An omni wheel for an indoor robot is clamped together from two halves, with free rollers between them. This is the half next to the robot.

- Rolling circle 300 mm. Eighteen rollers, each 46 mm across and 30 mm long, have their axes 127 mm from the wheel's centre, square to the axle.
- Each turns on an 8 mm pin, 43 mm long, which lies half in each wheel half. The bearings' inner rings, 30.5 mm over their faces, must pass the roller's thrust to the wheel.
- Axle 20 mm with a 6 mm key, which stands out 2.5 mm; its keyway in the hub is 2.8 mm deep. Its shoulder stands 18 mm from the wheel's middle plane.
- The outer half has 6.6 mm holes, six on a 52 mm circle and six on a 178 mm circle. One hole of the large circle and a gap between two rollers lie in line with the key; the small circle is turned 30 degrees from it. Screws come from outside.
- Load 440 N; torque 55 N m at peak.
- Three-axis milling only.
- Four a year.

Eighteen pockets, each 30.6 mm wide, leave a spoke between every two rollers. The bearing rings have 0.1 mm of play there, so the spokes take the thrust. Peak torque puts 55 / 0.15 = 367 N on one roller, and so 184 N on one spoke of each half. The spoke is 11 mm thick and 6 mm wide at its root, 24 mm below the pin: 184 x 24 / 66 = 67 MPa, well within 6061-T6.

The pins lie in a groove 8 mm wide and 4 mm deep, an 18-sided ring in the flat face. It is cut from straight above, so three axes are enough.

Hub and rim keep the full 18 mm for bore and screws. Between them the web is milled down to 7 mm to save weight. The twelve M6 holes are tapped right through, so no nuts are needed on the robot's side. The keyway is broached.

The model, in FreeCAD:

```python
"""Inner wheel half."""

import math

import FreeCAD as App
import Part
from FreeCAD import Vector

LEAD_IN = 0.4
UP = Vector(0, 0, 1)


def circle_of(across, count, phase=0):
    """Places on a bolt circle round the z axis."""
    angles = [math.radians(phase + 360 * k / count) for k in range(count)]
    return [Vector(across / 2 * math.cos(a), across / 2 * math.sin(a), 0) for a in angles]


WHEEL_R = 150
WHEEL_HALF = 18
ROLLERS = 18
ROLLER_D = 46
ROLLER_L = 30
ROLLER_PIN = 8
ROLLER_PLAY = 0.3
ROLLER_R = WHEEL_R - ROLLER_D / 2
SPOKE_TIP, SPOKE_ROOT, SPOKE_THICK, RIM_R, DISH_R, DISH_DEPTH, HUB_R = 138, 101, 11, 98, 80, 11, 36
WHEEL_SCREWS = circle_of(52, 6, 30) + circle_of(178, 6)
AXLE_D = 20
WHEEL_KEY = (6, 28, 3.5)
HUB_KEYWAY = 2.8


def prism(flat_r, height):
    """A regular prism with a side per roller, its flats at flat_r from the axis."""
    corners = circle_of(2 * flat_r / math.cos(math.pi / ROLLERS), ROLLERS)
    outline = Part.makePolygon(corners + corners[:1])
    return Part.Face(outline).extrude(Vector(0, 0, height))


def bored(top, d, depth):
    """A seat with its lead-in."""
    seat = Part.makeCylinder(d / 2, depth, Vector(0, 0, top - depth))
    lead = Part.makeCone(d / 2, d / 2 + LEAD_IN, LEAD_IN, Vector(0, 0, top - LEAD_IN))
    return seat.fuse(lead)


gap = ROLLER_L + 2 * ROLLER_PLAY

# Spokes; the disc is turned so that its seam falls in a roller gap
half = Part.makeCylinder(SPOKE_TIP, SPOKE_THICK)
half.rotate(Vector(0, 0, 0), UP, 180 / ROLLERS)
slot = Part.makeBox(50, gap, SPOKE_THICK, Vector(SPOKE_ROOT, -gap / 2, 0))
slot = slot.makeFillet(3.3, [e for e in slot.Edges if e.BoundBox.ZLength > 1])
half = half.cut([slot.rotated(Vector(0, 0, 0), UP, (180 + 360 * k) / ROLLERS) for k in range(ROLLERS)])

# Rim and dish
half = half.fuse(Part.makeCylinder(RIM_R, WHEEL_HALF)).removeSplitter()
dish_floor = Vector(0, 0, WHEEL_HALF - DISH_DEPTH)
dish = Part.makeCylinder(DISH_R, DISH_DEPTH, dish_floor).cut(Part.makeCylinder(HUB_R, DISH_DEPTH, dish_floor))
half = half.cut(dish)

# Grooves for the roller pins
groove = prism(ROLLER_R + ROLLER_PIN / 2, ROLLER_PIN / 2).cut(prism(ROLLER_R - ROLLER_PIN / 2, ROLLER_PIN / 2))
half = half.cut(groove)

# Axle bore and keyway
half = half.cut(bored(WHEEL_HALF, AXLE_D, WHEEL_HALF))
half = half.cut(Part.makeBox(AXLE_D / 2 + HUB_KEYWAY, WHEEL_KEY[0], WHEEL_HALF, Vector(0, -WHEEL_KEY[0] / 2, 0)))

# M6 threaded holes, through
half = half.cut([Part.makeCylinder(6 / 2, WHEEL_HALF, p) for p in WHEEL_SCREWS])

result = half.removeSplitter()
Part.show(result)
```
